Four of these hold a backpack battery case together. Each reaches from the inner face of the front shell, which is flame-retardant PC-ABS, to an aluminium plate 181 mm behind it, and no fastener may show on the front. At the plate's end a 4.2 mm tapping screw arrives through the back shell and the plate, with 12 mm of thread to spare. The nearest battery part is 13 mm from the axis. When the pack, 14 kg, is laid on its face, the four carry it between them. Live 800 V parts are close by. Yearly need: 400.

Near 800 V parts I want no metal, and the hidden end has to be stuck to PC-ABS. So the pillar is a plain rod of the same flame-retardant PC-ABS, which cements to the shell as one material.

It is 12 mm across and sawn to 181 mm. Lying on its face, the pack puts about 35 N on each; the rod would buckle near 700 N even with pinned ends, so a thicker one gains nothing. Round the pilot hole the wall is still over 4 mm, enough not to split, and the rod keeps 7 mm from the battery.

The only machining is a 3.3 mm pilot hole, 18 mm deep, in one end. The screw cuts its own thread over 12 mm, and the rest of the hole takes the chips. Moulding would need a tool for something that a saw and a drill finish in a minute.

CAD program (FreeCAD, mm):

```python
"""Pillar."""

import FreeCAD as App
import Part
from FreeCAD import Vector

DOWN = Vector(0, 0, -1)
PLASTIC_PILOT = 3.3  # for ST4.2 in ABS
PACK_SKIN = 2
PACK_FRONT = -90
PACK_BACK = 100
CHASSIS_T = 5
PILLAR_D = 12
PILLAR_HOLE = 18
CHASSIS_Y = PACK_BACK - PACK_SKIN - CHASSIS_T
PILLAR_L = CHASSIS_Y - PACK_FRONT - PACK_SKIN

pillar = Part.makeCylinder(PILLAR_D / 2, PILLAR_L)
hole = Part.makeCylinder(PLASTIC_PILOT / 2, PILLAR_HOLE, Vector(0, 0, PILLAR_L), DOWN)

result = pillar.cut(hole)
Part.show(result)
```
